This housing lets the nose wheel of a small aircraft swivel. A steel shaft of 30 mm diameter rises through it, plain for 202 mm above a shoulder. The shaft runs in two bought plastic bushes, one at each end, each 34 mm outside and 26 mm long including a flange of 42 x 2 mm that bears on the housing's end face. In a hard landing the lower bush takes 3.2 kN sideways and the upper one 2.1 kN, while 5.1 kN pushes up on the lower face. A spring adds a steady 850 N of clamp. Two aluminium plates, one along each side, hold the housing over the middle 120 mm of its length. Road dirt and rain reach it. Ten a year.

The shaft's plain part is 202 mm and the lower flange uses 2, so the housing is 200 mm long. I start from 6061-T6 tube of 41.3 mm outside diameter, which welds to the plates and almost covers the bushes' flanges. The lower face carries 5.95 kN on about 376 mm2, or 16 MPa.

Each end is bored to 34 mm for a press fit, leaving a 3.6 mm wall. The seats are 26 mm deep while a bush goes in 24, so the flange always seats before the bush meets the step. Between the seats the bore is 32.3 mm. It clears the shaft by 1.1 mm all round, and only the two short seats need accuracy.

The plates begin 40 mm from each end, so their welds stay 14 mm away from the seats. A weld's heat reaches about 25 mm in this alloy, so the seats can still go oval and out of line. They are therefore bored to 33.5 mm at first, and both are reamed to 34 mm in one line after welding, before the bushes go in. A 0.5 mm chamfer leads the bushes in.

CAD program (build123d, mm):

```python
"""Head tube. Bored at each end for a bush."""

import math
from build123d import *

HEAD_TUBE = (330, 530)
HEAD_TUBE_D = 41.275
HEAD_TUBE_BORE = 32.275
SWIVEL_BUSH = (30, 34, 26, 42, 2)


def sin(degrees):
    return math.sin(math.radians(degrees))


def tan(degrees):
    return math.tan(math.radians(degrees))


def outline(corners, radius=0):
    """A polygon with rounded corners: (u, v), or (u, v, a radius of its own)."""
    points, ends, edges = [Vector(*corner[:2]) for corner in corners], [], []
    for k, point in enumerate(points):
        r = corners[k][2] if len(corners[k]) > 2 else radius
        back, ahead = (points[k - 1] - point).normalized(), (points[(k + 1) % len(points)] - point).normalized()
        half = back.get_angle(ahead) / 2
        ends.append((point + back * (r / tan(half)), point + ahead * (r / tan(half))) if half < 89.9 else (point, point))
        if r and half < 89.9:
            edges.append(Edge.make_three_point_arc(ends[-1][0], point + (back + ahead).normalized() * (r / sin(half) - r), ends[-1][1]))
    face = Face(Wire(edges + [Edge.make_line(ends[k - 1][1], ends[k][0]) for k in range(len(ends))]))
    return face if face.normal_at().Z > 0 else -face


def turned(profile):
    """A round piece about z, from the corners (radius, z) of its half section."""
    with BuildPart() as piece:
        revolve(Plane.XZ * outline(profile), Axis.Z)
    return piece.part


length, bore, deep = HEAD_TUBE[1] - HEAD_TUBE[0], SWIVEL_BUSH[1] / 2, SWIVEL_BUSH[2]
end = [(HEAD_TUBE_BORE / 2, deep), (bore, deep), (bore, 0.5), (bore + 0.5, 0), (HEAD_TUBE_D / 2, 0)]

result = turned([*end, *((r, length - z) for r, z in end[::-1])])
```
